Design the piston rod of a car damper with 80 mm of stroke. Positions are from its top end.

- 0 to 8: an adjuster cap, on the M12 x 1.25 thread. Its 5.8 mm spindle reaches 13.5 down inside.
- 18 to 30: the top nut, at 45 Nm (19 kN). The clamped stack, bored 12.1, ends at 68.5.
- On the axis: a 4.5 mm needle, from 9 when fully open down to the jet, held by a screwed retainer M7 x 0.5 from 14.5 to 24.5, with an O-ring 4.5 x 1 below it.
- Wiper, bush and seal for a 14 mm rod lie at 155 to 177.5 when extended and at 75 to 97.5 at full bump. The seal's lip is 13.1 wide when free.
- From 190.5: a piston stack, bored 10.1, 39.8 long with its M10 x 1 nut.
- Lower end: a jet, M6 x 1, 8 long.
- Oil enters sideways at 187.5, through a collar with 3 mm holes.

The damper pushes and pulls with 4 kN. The rod must be held while its nuts are tightened, with its running surface untouched. Grit and salt outside.

The seal needs a hard, smooth skin and the threads need strength, so I take 42CrMo4. It is turned, broached, induction hardened, ground to 13.945, given 15 µm of chrome and polished. That ends at 13.975, inside 14 f7.

The rod is 231 mm long. It steps from 14 to 12 at 68.5 for the clamped stack, and to a 10 mm pin at 190.5 for the piston. At the root of the top thread, round the 5 mm bore, 19 kN gives 286 MPa. At the lower end, where the jet's thread hollows the pin, 4 kN gives 124, before the nut's preload.

A hexagon socket of 7, 9 mm deep in the tip, holds the rod, so no tool touches the chrome. The retainer's thread starts below it, at 14.5.

The cross hole is 3 mm. The last 6 mm before the pin are waisted to 12.6, so that the seal's lip passes the hole's edges unharmed when the guide is slid on from below.

CAD program (CadQuery, mm):

```python
"""Rod. z = 0 is the tip. Under the key's socket the retainer keeps the needle and its O-ring in, so the damper stays sealed without the adjuster cap."""

import cadquery as cq
from math import cos, radians

BALL_W = 16
SPACER_H = 6
SEAT_H = 13
CUP_H = 4.5
RING_T = 3
RING_SUNK = 1
GUIDE_FLANGE = 3
SEAL_ROOM = 6
WIPER_H = 4
BUSH_L = 12
GUIDE_LIP = 1.5
BUFFER_T = 4
BUFFER_SUNK = 3
COVER_T = 1.5
ROD_D = 14
ROD_BORE = 5
TOP_D = 12
PIN_D = 10
PIN_L = 40.5
GROUND_D = ROD_D - 0.055  # 15 um of chrome bring it to 14 f7, for the bush ISO 3547
WAIST_D, WAIST_L, WAIST_LEAD = 12.6, 6, 2.5  # the rod seal's lip passes clear of the cross hole
TIP_D, TIP_L, TIP_IN = 10.4, 3, 8  # the rod's tip, inside the adjuster cap
ROD_KEY, ROD_KEY_L, PILOT_D, PILOT_L = 7, 9, 7.2, 14.5  # a hexagon key holds the rod while its nuts are tightened; the needle ends below it
STOP_H = 10
STOP_WEB = 3.5
BLEED_D = 3
BLEED_AT = 3
JET_THREAD = 6
JET_L = 8
RETAINER_D = 7
RETAINER_L = 10
RETAINER_THREAD_L = 7
POCKET_D = 6
POCKET_H = 1.4
NEEDLE_PITCH = 0.5
CLICKER_Y = -31
PIVOT_Y = 5
BODY_Y = 119
TIP_Y = CLICKER_Y - TIP_IN
SEAT_Y = PIVOT_Y + BALL_W / 2 + SPACER_H - CUP_H
SHOULDER_Y = SEAT_Y + SEAT_H - RING_SUNK + RING_T
BUSH_AT = WIPER_H + GUIDE_LIP
GUIDE_L = BUSH_AT + BUSH_L + SEAL_ROOM + COVER_T + BUFFER_SUNK
GUIDE_Y = BODY_Y - GUIDE_FLANGE
STOP_Y = GUIDE_Y + GUIDE_L - BUFFER_SUNK + BUFFER_T
PIN_Y = STOP_Y + STOP_H - STOP_WEB
END_Y = PIN_Y + PIN_L
ROD_L = END_Y - TIP_Y


def turned(*corners):
    """Revolves a half section about z. A corner is (diameter, z)."""
    points = [(d / 2, z) for d, z in corners]
    return cq.Workplane("XZ").polyline(points).close().revolve(360, (0, 0), (0, 1))


def socket(d, z, thread, depth, pitch):
    """A tapped hole from z upward, with the pocket for a needle's O-ring in its floor."""
    return [(d, z), (d, z + thread), (d - pitch, z + thread), (d - pitch, z + depth), (POCKET_D, z + depth), (POCKET_D, z + depth + POCKET_H)]


top, pin, jet = SHOULDER_Y - TIP_Y, ROD_L - PIN_L, ROD_L - JET_L - 2
inside = [(PILOT_D, 0), (PILOT_D, PILOT_L), *socket(RETAINER_D, PILOT_L, RETAINER_THREAD_L + 1, RETAINER_L, NEEDLE_PITCH),
          (ROD_BORE, PILOT_L + RETAINER_L + POCKET_H), (ROD_BORE, jet), (JET_THREAD, jet), (JET_THREAD, ROD_L)]
rod = turned((TIP_D - 2 * 0.3, 0), (TIP_D, 0.3), (TIP_D, TIP_L), (TOP_D, TIP_L + 0.8), (TOP_D, top), (GROUND_D, top),
             (GROUND_D, pin - WAIST_L - WAIST_LEAD), (WAIST_D, pin - WAIST_L), (WAIST_D, pin), (PIN_D, pin),
             (PIN_D, ROD_L - 0.7), (PIN_D - 2 * 0.7, ROD_L), *inside[::-1])

cross_hole = cq.Workplane("YZ", origin=(0, 0, pin - BLEED_AT)).circle(BLEED_D / 2).extrude(ROD_D / 2, both=True)
hex_socket = cq.Workplane("XY").polygon(6, ROD_KEY / cos(radians(30))).extrude(ROD_KEY_L)

result = rod.cut(cross_hole).cut(hex_socket)
```
